This part holds a gear motor, a rod's bearing block and a tilt bracket in line. The datum is the motor shaft's axis and the part's rear face. "Forward" is along the rod.

- Gear motor, behind: 37 mm diameter, centred 7 mm forward. Six M3 screws on a 31 mm circle, the first 30 degrees off the rod line. A 12 mm boss surrounds the shaft.
- Bearing block, in front: 30 mm long, 34 mm wide, centred 160.5 mm forward on the rod line. Four M4 screws from behind, 18 mm apart along the rod and 24 mm across.
- Tilt bracket: its 44 mm long foot seats on a face 18.5 mm below the rod line, square to the part. Two M5 screws, 43 and 73 mm forward, 10.5 mm behind the rear face.
- Loads: 70 N along the rod; a 30 N sideways knock at the rod tip, 265.5 mm forward.
- Dry rooms, 2,000 a year.

Two mounting faces at right angles suggest folded sheet. I use 2.5 mm galvanised steel: all holes are laser-cut in the flat, then one bend makes the flange. It needs no plating, and bare cut edges are acceptable in dry rooms.

The plate is 187 mm long, 34 mm wide at the block and 37 mm at the motor, with a round end that follows the gearbox. The flange is 52 mm long for the bracket's foot and ends 6.5 mm short of the motor. Its holes are 6 mm, which lets the bracket be squared. A third hole lies between the two.

The knock bends the plate where the flange stops helping. So the flange runs on as a 13 mm lip, almost to the block. At the relief notch there, 30 N x 122 mm on 31 mm³ gives 118 MPa. Without the lip the notch would lie 58 mm further back and see 174 MPa, too much for soft sheet.

The model, in OpenSCAD:

```openscad
// Head plate. The back lies on z = 0, and the flange points to -Z.

$fn = 96;
eps = 0.01;

SECTOR_PITCH = 30;
PLATE_T = 2.5;
PLATE_BACK = 10.5;
PLATE_NOSE = 175.5;
PLATE_STEP = 84;
PLATE_NARROW = 34;
PLATE_WIDE = 37;
NOSE_R = 1;
FLANGE_L = 52;
FLANGE_W = 22;
FLANGE_BEND = 2;
FLANGE_HOLE = 6;
FLANGE_R = 2;
RELIEF_W = 2.5;
LIP_L = 58;  // the flange runs on as a lip that stiffens the nose as far as the block
LIP_W = 13;
FLANGE_X = FLANGE_L / 2 - PLATE_STEP;
BOSS_HOLE = 12.3;
BLOCK_L = 30;
BLOCK_HOLES = [18, 24];
BLOCK_X = BLOCK_L / 2 - PLATE_NOSE;
BOX_RING = 31;
BOX_OFFSET = 7;
M3_CLEAR = 3.4;
M4_CLEAR = 4.5;

FOOT_SCREWS = [-SECTOR_PITCH / 2, SECTOR_PITCH / 2];

// A quarter ring about the origin, in the second quadrant.
// Its ends run on by eps into the plate and the flange.
module bend_section(inner, thick) {
    outer = inner + thick;
    intersection() {
        difference() {
            circle(outer);
            circle(inner);
        }
        translate([-outer, 0]) square(outer);
    }
    translate([0, inner]) square([eps, thick]);
    translate([-outer, -eps]) square([thick, eps]);
}

FLANGE_ROOT = FLANGE_BEND + PLATE_T - PLATE_WIDE / 2;
FLANGE_ENDS = [-PLATE_STEP - LIP_L, FLANGE_L - PLATE_STEP];
BEND_L = FLANGE_L + LIP_L;
FLANGE_HOLES = [for (x = [FOOT_SCREWS[0], FOOT_SCREWS[1], 0]) FLANGE_X + x];

// The upright part of the head plate, as far as the flange's bend.
module head_plate_face() {
    difference() {
        union() {
            // the nose runs on into the wide part, so only its free corners are round
            translate([-PLATE_NOSE, -PLATE_NARROW / 2])
                offset(r = NOSE_R) offset(delta = -NOSE_R)
                    square([PLATE_NOSE - PLATE_STEP + 5, PLATE_NARROW]);
            translate([-PLATE_STEP, -PLATE_WIDE / 2])
                square([PLATE_STEP - BOX_OFFSET, PLATE_WIDE]);
            translate([-BOX_OFFSET, 0]) circle(d = PLATE_WIDE);
        }
        translate([FLANGE_ENDS[0], FLANGE_ROOT - PLATE_WIDE])
            square([BEND_L, PLATE_WIDE]);
        // bend reliefs notch the lower edge
        for (x = [FLANGE_ENDS[0] - RELIEF_W / 2, FLANGE_ENDS[1] + RELIEF_W / 2])
            hull()
                for (y = [0, -10])
                    translate([x, FLANGE_ROOT + y]) circle(d = RELIEF_W);
        circle(d = BOSS_HOLE);
        translate([-BOX_OFFSET, 0])
            for (k = [0:5])
                rotate(30 + 60 * k)
                    translate([BOX_RING / 2, 0]) circle(d = M3_CLEAR);
        for (sx = [-1, 1], sy = [-1, 1])
            translate([BLOCK_X + sx * BLOCK_HOLES[0] / 2, sy * BLOCK_HOLES[1] / 2])
                circle(d = M4_CLEAR);
    }
}

// Flange and lip, from the end of the bend downward.
module head_plate_flange() {
    bend = FLANGE_BEND + PLATE_T;
    extra = 3 * FLANGE_R;  // cut off again, to leave the corners at the bend sharp
    difference() {
        offset(r = FLANGE_R) offset(delta = -FLANGE_R)
            offset(r = -FLANGE_R) offset(delta = FLANGE_R)
                union() {
                    translate([FLANGE_ENDS[0], bend - LIP_W])
                        square([BEND_L, LIP_W - bend + extra]);
                    translate([-PLATE_STEP, bend - FLANGE_W])
                        square([FLANGE_L, FLANGE_W - bend + extra]);
                }
        translate([FLANGE_ENDS[0] - 1, 0]) square([BEND_L + 2, extra + 1]);
        for (x = FLANGE_HOLES)
            translate([x, FLANGE_BEND - PLATE_BACK]) circle(d = FLANGE_HOLE);
    }
}

union() {
    linear_extrude(PLATE_T) head_plate_face();
    translate([FLANGE_ENDS[0], FLANGE_ROOT, -FLANGE_BEND])
        rotate([90, 0, 90])
            linear_extrude(BEND_L) bend_section(FLANGE_BEND, PLATE_T);
    translate([0, PLATE_T - PLATE_WIDE / 2, -FLANGE_BEND])
        rotate([90, 0, 0])
            linear_extrude(PLATE_T) head_plate_flange();
}
```
